This part ends a high-purity gas tube and seals against a flat metal gasket, so that the joint can be reopened. We need 100,000 a year. Distances run back from the seal crest.

- At 0: seals on a 7.85 mm circle. The gasket is 11.9 mm outside, 5.6 mm inside, and of annealed steel, nickel or copper. Tightening sinks the seal 0.09 mm into it, or 0.18 mm into copper.
- Near the front: a gasket retainer slides over an 11.4 mm diameter.
- At 4.8 mm: a nut with a 9.1 mm bore pushes forward with up to 11 kN. One nut type centres on a 12.65 mm diameter; the other reaches back to 22.8 mm.
- Beyond the nut: at least 5 mm of straight end, welded without filler to 316L tube, 6.35 mm outside with a 0.89 mm wall.
- Overall length: 35 mm at most.
- Carries dry process gas from vacuum to 351 bar; wetted finish Ra 0.25 µm; no trapped gas.

The seal must dent a steel gasket yet weld to 316L tube, so the part is turned from strain-hardened 316L bar of at least 240 HV.

A bead of 0.8 mm radius concentrates the nut's force. It stands 0.4 mm proud, so the end face stays 0.22 mm off even a copper gasket. A cone inside the bead opens the pocket to the bore.

The 8.9 mm shank guides the nut with 0.2 mm of play and ends 18.3 mm behind the nut's push face, past the end of the nut that reaches back 18 mm. A ramped undercut behind the 12.65 mm collar lets the flat start at 9.0 mm, inside the nut's bore, so a centred nut doesn't ride on a corner radius.

A short, steep cone drops to the 6.35 mm stub. The 4.57 mm bore matches the tube, and hoop stress at 351 bar is about 111 MPa, below the 170 MPa yield of weld-softened steel. Only R0.08 is taken off the outer weld edge, leaving 0.81 mm of flat wall to fuse.

CAD program (FreeCAD, mm):

```python
"""Gland. z = 0 is the weld face; z runs forward to the seal crest at LENGTH, from which the brief measures back."""

import FreeCAD as App
import Part
from FreeCAD import Vector
from math import radians, sin, sqrt, tan

LENGTH = 30.5  # weld face to bead crest
STUB_D = 6.35  # butt weld to tube 1/4 x 0.035 in
STUB_L = 6.4
WALL = 0.89  # the tube's, for a flush weld root
BORE_D = STUB_D - 2 * WALL  # wetted: Ra 0.25 at most
WELD_EDGE = 0.08  # under a tenth of the wall, and the bore's edge stays square: the weld has no filler
STEP_ANGLE = 30  # off square
STEP_R = 0.4
SHANK_D = 8.9  # 1/4 in face seal: slides in the 9.1 bore of either nut
RELIEF_L = 0.9  # ramped undercut, so that the nut seats flat
RELIEF_ANGLE = 25
RELIEF_R = 0.3
COLLAR_D = 12.65  # 1/4 in face seal: centres in the 9/16-18 female nut
COLLAR_L = 1.6
COLLAR_EDGE = 0.25
HEAD_L = 4.8  # 1/4 in face seal: bead crest to the face that the nut pushes
NOSE_D = 11.4  # 1/4 in face seal: takes the gasket retainer
NOSE_EDGE = 0.6  # lead-in for the retainer
ROOT_R = 0.25  # at the feet of nose and bead
BEAD_D = 7.85  # 1/4 in face seal: crest circle, on a gasket 11.9 x 5.6 x 0.7
BEAD_R = 0.8  # polished to Ra 0.1
BEAD_H = 0.4  # 1/4 in face seal: crest over the end face and the rim of the mouth cone
MOUTH_ANGLE = 30  # off square
SHANK_Z = STUB_L + (SHANK_D - STUB_D) / 2 * tan(radians(STEP_ANGLE))
COLLAR_Z = LENGTH - HEAD_L
RAMP_Z = COLLAR_Z - RELIEF_L
RELIEF_D = SHANK_D - 2 * RELIEF_L * tan(radians(RELIEF_ANGLE))
NOSE_Z = COLLAR_Z + COLLAR_L
FACE_Z = LENGTH - BEAD_H
BEAD_W = 2 * sqrt(BEAD_H * (2 * BEAD_R - BEAD_H))
MOUTH_D = BEAD_D - BEAD_W
THROAT_Z = FACE_Z - (MOUTH_D - BORE_D) / 2 * tan(radians(MOUTH_ANGLE))


def round_corner(before, corner, after, radius):
    """Start, middle and end of the arc that rounds a corner between two lines."""
    a = (before - corner).normalize()
    b = (after - corner).normalize()
    half_angle = a.getAngle(b) / 2
    setback = radius / tan(half_angle)
    middle = corner + (a + b).normalize() * (radius / sin(half_angle) - radius)
    return corner + a * setback, middle, corner + b * setback


# root arc between end face and bead
bead_centre = Vector(BEAD_D / 2, 0, LENGTH - BEAD_R)
root_z = FACE_Z + ROOT_R
root_x = BEAD_D / 2 + sqrt((BEAD_R + ROOT_R) ** 2 - (root_z - bead_centre.z) ** 2)
root_centre = Vector(root_x, 0, root_z)
to_bead = (bead_centre - root_centre).normalize()
root_start = Vector(root_x, 0, FACE_Z)
root_middle = root_centre + (to_bead + Vector(0, 0, -1)).normalize() * ROOT_R
root_end = root_centre + to_bead * ROOT_R

# half section: diameter, z, corner radius
wall = [
    (MOUTH_D, FACE_Z, 0), (BORE_D, THROAT_Z, 0), (BORE_D, 0, 0),  # mouth cone and bore
    (STUB_D, 0, WELD_EDGE), (STUB_D, STUB_L, STEP_R),  # weld stub
    (SHANK_D, SHANK_Z, STEP_R), (SHANK_D, RAMP_Z, 0),  # step and shank
    (RELIEF_D, COLLAR_Z, RELIEF_R),  # relief
    (COLLAR_D - 2 * COLLAR_EDGE, COLLAR_Z, 0), (COLLAR_D, COLLAR_Z + COLLAR_EDGE, 0),  # collar
    (COLLAR_D, NOSE_Z - COLLAR_EDGE, 0), (COLLAR_D - 2 * COLLAR_EDGE, NOSE_Z, 0),
    (NOSE_D, NOSE_Z, ROOT_R),  # nose
    (NOSE_D, FACE_Z - NOSE_EDGE, 0), (NOSE_D - 2 * NOSE_EDGE, FACE_Z, 0),
    (2 * root_x, FACE_Z, 0),  # end face
]
points = [Vector(d / 2, 0, z) for d, z, r in wall]

edges = []
last = points[0]
for i in range(1, len(points) - 1):
    radius = wall[i][2]
    if radius:
        start, middle, end = round_corner(points[i - 1], points[i], points[i + 1], radius)
        edges.append(Part.LineSegment(last, start).toShape())
        edges.append(Part.Arc(start, middle, end).toShape())
        last = end
    else:
        edges.append(Part.LineSegment(last, points[i]).toShape())
        last = points[i]
edges.append(Part.LineSegment(last, root_start).toShape())
edges.append(Part.Arc(root_start, root_middle, root_end).toShape())
edges.append(Part.Arc(root_end, Vector(BEAD_D / 2, 0, LENGTH), points[0]).toShape())  # sealing bead

half = Part.Face(Part.Wire(edges))
gland = half.revolve(Vector(0, 0, 0), Vector(0, 0, 1), 360)

result = gland
Part.show(result)
```
